A 300 mm wire spool with its axle and cover, 18 kg together, hangs beside a feeder from one arm, and the spool's middle is 108 mm from the arm's near face. From the spool's axis, with x along the feeder's base and z square to it, the arm is carried by the side of a sheet skid, 2.28 mm thick, which runs from z = −214 to −174 and has room for fixings from x = 122 to 262; the feeder's side panel begins at x = 299. The axle's end is a flat face, 32 mm across, with an M12 thread, the whole base tilts by 12° to 34° with the spool's end low, and the yearly number is 200.

The spool pulls on the arm from one side: 18 kg × 9.81 × 0.111 m = 20 N m, which tries to bend the plate. The arm is a flat 6.35 mm S235 plate, cut by laser.

It is weakest across the axle's hole, where about 59 mm of its width remains. Even if all 20 N m act there as plain bending, the stress is 50 MPa.

From there the arm widens to about 110 mm near the skid. Three M5 screws hold it in a row at z = −192, 35 mm apart, in 6.5 mm holes. At the steepest tilt the spool's weight acts 283 mm from the middle screw, and the 50 N m put some 710 N on each outer one.

The M12 screw passes a 13.5 mm hole, and the axle's face seats on the steel. All corners have an 8 mm radius.

The part in CadQuery (millimetres):

```python
"""Spool arm. The spool's axis lies at x = 18, z = 232, and the spool's middle at y = 0."""

import cadquery as cq

CLEAR = {3: 3.4, 4: 4.5, 5: 5.5, 6: 6.6, 8: 9, 10: 11, 12: 13.5}
PLATE = 6.35
SKID_SPAN = (140, 568)
FEEDER_Y = 108
SPOOL_AT = (18, 232)
SPOOL_ARM_BOLTS = [(s, 40) for s in (195, 230, 265)]

arm = (
    cq.Workplane("XZ", origin=(0, FEEDER_Y, 0))
    .polyline([
        (SPOOL_AT[0] - 45, SPOOL_AT[1]),
        (SKID_SPAN[0], 27),
        (280, 27),
        (280, 60),
        (SPOOL_AT[0] + 5, SPOOL_AT[1] + 45),
    ])
    .close()
    .extrude(-PLATE)
    .edges("|Y")
    .fillet(8)
)
arm = (
    arm.faces("<Y")
    .workplane(origin=(0, FEEDER_Y, 0))
    .pushPoints(SPOOL_ARM_BOLTS)
    .hole(6.5)
    .pushPoints([SPOOL_AT])
    .hole(CLEAR[12])
)

result = arm
```
